The controller of a desktop printer rides on the back of its turning column, in an open-topped box with a separate lid. Design the box. Datum: the board's centre, seen from behind the machine, x right, y up; depth from the column's face.

- Board: 90 x 113 x 1.6 mm, holes at (±37, ±43), corners notched 9 x 8.5 mm; about 6 mm of room under it.
- Column: 40 mm wide, centred at x = 28, taking M4 screws on x = 18 and 38.
- Lid: screwed down at (±40, ±52) onto seats 12 mm deep; its rim starts at 32 mm.
- USB socket: top side, x = -24. Card socket: left side, y = 29; cards are pushed in by hand.
- Five cable bundles in grommets for 11 mm holes: top x = 20; right y = -12 and -38; bottom x = 12 and 28. They are laid in already plugged.
- IP20, warm electronics, constant swinging.
- 500 a year, the same for several years.

One piece has to combine bosses, windows and cable notches, and the same box repeats for years, which suits moulding in ABS. Every wall must then draw from the tool: the outside has 0.75° of draft and the inside 0.5°. The wall is 2.4 mm at the floor and about 1.8 mm at the rim.

The box is 96 x 120 mm and 30 mm deep, leaving 0.6 mm beside the board and 1.1 mm at its ends. Four bosses lift the board to 9 mm, which gives 6.6 mm beneath it. Four more, reaching 12 mm, stand in the board's notches and take the lid. All have 2.3 mm pilot holes for tapping screws.

The five cable openings are notches open to the rim, so plugged looms drop in with their grommets. The windows for USB (13 x 12 mm) and card (16 x 9 mm) each take a slide in the tool. Four 4.5 mm floor holes meet the column's screws.

Three drilled ears stand out at the sides. The floor's underside has a shallow recess with a raised ring, where the sprue enters.

The part in CadQuery (millimetres):

```python
"""Control box."""

import math
import cadquery as cq

GRID = 20
HALF = GRID / 2
M4_CLEAR = 4.5
BOX_X = 28
BOX_W = 96
BOX_L = 120
BOX_H = 30
BOX_R = 5
WALL = 2.4
DRAFT = 0.75
EAR_L, EAR_W, EAR_TIP, EAR_Y, EAR_HOLE = 18, 36, 22, 36, 4.5
EAR_FLARE = [(0, 30), (9, 18), (9, -13), (0, -22)]  # where the single ear blends into the wall: out from its root, and along the wall
BOX_SCREWS = [(BOX_X + x, y) for x in (-HALF, HALF) for y in (-28, 28)]
LID_GAP = 2
POST_TOP = 12
LID_POSTS = [(x, y) for x in (-40, 40) for y in (-52, 52)]
BOARD_T = 1.6
BOARD_Z = 9
BOARD_POSTS = [(x, y) for x in (-37, 37) for y in (-43, 43)]
TAPPING_PILOT = 2.3
POST_GRIP = 9
ROOT_R = 0.6
USB_X, USB_WINDOW, USB_FRAME = -24, (13, 12), (2, 0.8)  # the frame's width and depth
CARD_Y, CARD_WINDOW = 29, (16, 9)  # a job is printed from a microSD card, and starts when this is pushed in; USB serves only for setting up
RECESS_X, RECESS_L, RECESS_DEPTH, RECESS_R = (-41, 4), 100, 0.4, 2
FLOOR_RING, FLOOR_HOLE, FLOOR_RING_H = (-13, 13, 10, 5), (-3, -5, 5, 2), 1  # x, y, diameters
GROMMET_HOLE = 11
NOTCH_Z = BOX_H + LID_GAP - GROMMET_HOLE / 2
NOTCHES = {"elbow": (20, BOX_L / 2), "lift": (BOX_W / 2, -12), "arm": (BOX_W / 2, -38), "beam": (12, -BOX_L / 2), "supply": (28, -BOX_L / 2)}


def outline(points, radius):
    return cq.Sketch().polygon([*points, points[0]]).vertices().fillet(radius)


def holes(points, d, depth):
    """Round cutters that stand on the underside of the floor."""
    return cq.Workplane("XY").pushPoints(points).circle(d / 2).extrude(depth)


def block(x, y, z):
    return cq.Workplane("XY").box(x[1] - x[0], y[1] - y[0], z[1] - z[0], centered=False).translate((x[0], y[0], z[0]))


def rounded(inset):
    return cq.Sketch().rect(BOX_W - 2 * inset, BOX_L - 2 * inset).vertices().fillet(BOX_R - inset)


def post(x, y, z0, z1, d, draft=DRAFT):
    """A round boss or pin that is d across at z1 and widens toward z0."""
    height = abs(z1 - z0)
    base = d / 2 + height * math.tan(math.radians(draft))
    way = cq.Vector(0, 0, 1 if z1 > z0 else -1)
    return cq.Workplane(obj=cq.Solid.makeCone(base, d / 2, height, cq.Vector(x, y, z0), way))


USB_SILL = BOARD_Z + BOARD_T - 0.5
USB_ROOM = ((USB_X - USB_WINDOW[0] / 2, USB_X + USB_WINDOW[0] / 2), (BOX_L / 2 - WALL - 0.5, BOX_L / 2), (USB_SILL, USB_SILL + USB_WINDOW[1]))
USB_SURROUND = ((USB_ROOM[0][0] - USB_FRAME[0], USB_ROOM[0][1] + USB_FRAME[0]), (BOX_L / 2 - USB_FRAME[1], BOX_L / 2), (USB_ROOM[2][0] - USB_FRAME[0], USB_ROOM[2][1] + USB_FRAME[0]))
CARD_Z = BOARD_Z + BOARD_T + 1
CARD_ROOM = ((-BOX_W / 2, WALL + 0.5 - BOX_W / 2), (CARD_Y - CARD_WINDOW[0] / 2, CARD_Y + CARD_WINDOW[0] / 2), (CARD_Z - CARD_WINDOW[1] / 2, CARD_Z + CARD_WINDOW[1] / 2))


def notch(name):
    """The cutter for a grommet's place in the wall, open to the lid."""
    x, y = NOTCHES[name]
    r = GROMMET_HOLE / 2
    return (
        cq.Workplane("XZ" if abs(y) == BOX_L / 2 else "YZ", origin=(x, y, NOTCH_Z))
        .moveTo(-r, 0)
        .threePointArc((0, -r), (r, 0))
        .lineTo(r + 0.1, r)
        .lineTo(-r - 0.1, r)
        .close()
        .extrude(WALL + 0.3, both=True)
    )


def box_hollow():
    return (
        cq.Workplane("XY", origin=(0, 0, WALL))
        .placeSketch(rounded(WALL))
        .extrude(BOX_H, taper=-0.5)
        .faces("<Z")
        .edges()
        .fillet(0.8)
    )


def floor_recess():
    left, right = RECESS_X
    return (
        cq.Workplane("XY")
        .center((left + right) / 2, 0)
        .rect(right - left, RECESS_L)
        .extrude(RECESS_DEPTH)
        .edges("|Z")
        .fillet(RECESS_R)
        .cut(holes([FLOOR_HOLE[:2]], FLOOR_HOLE[2], RECESS_DEPTH))
    )


root, tip = BOX_W / 2 - BOX_R, BOX_W / 2 + EAR_L
ears = [outline([(root, y - EAR_W / 2), (tip, y - EAR_W / 2), (tip, y + EAR_W / 2), (root, y + EAR_W / 2)], 3) for y in (-EAR_Y, EAR_Y)]
flare = [(-root - out, y) for out, y in EAR_FLARE]
ears.append(outline([*flare[:2], (-tip, EAR_TIP / 2), (-tip, -EAR_TIP / 2), *flare[2:]], 4))

part = cq.Workplane("XY").placeSketch(rounded(0)).extrude(BOX_H, taper=DRAFT)
for ear in ears:
    part = part.union(cq.Workplane("XY").placeSketch(ear).extrude(WALL))
part = part.cut(box_hollow())

for x, y in LID_POSTS:
    part = part.union(post(x, y, WALL, POST_TOP, 6.2))
    part = part.cut(post(x, y, POST_TOP, POST_TOP - POST_GRIP, TAPPING_PILOT, 0.5))
for x, y in BOARD_POSTS:
    part = part.union(post(x, y, WALL, BOARD_Z, 6.2))
    part = part.cut(post(x, y, BOARD_Z, 0, TAPPING_PILOT, 0.5))
part = (
    part.edges("%CIRCLE")
    .filter(lambda e: abs(e.Center().z - WALL) < 0.01 and 3.1 < e.radius() < 3.3)
    .fillet(ROOT_R)
)

part = part.cut(holes(BOX_SCREWS, M4_CLEAR, WALL))
part = part.cut(floor_recess())
floor_ring = (
    cq.Workplane("XY", origin=(*FLOOR_RING[:2], -FLOOR_RING_H))
    .circle(FLOOR_RING[2] / 2)
    .circle(FLOOR_RING[3] / 2)
    .extrude(FLOOR_RING_H + RECESS_DEPTH)
)
part = part.union(floor_ring)
part = part.cut(holes([FLOOR_HOLE[:2]], FLOOR_HOLE[3], WALL))
part = part.cut(holes([(tip - 7, -EAR_Y), (tip - 7, EAR_Y), (7 - tip, 0)], EAR_HOLE, WALL))

for name in NOTCHES:
    part = part.cut(notch(name))
for room in (USB_ROOM, USB_SURROUND, CARD_ROOM):
    part = part.cut(block(*room))

result = part
```
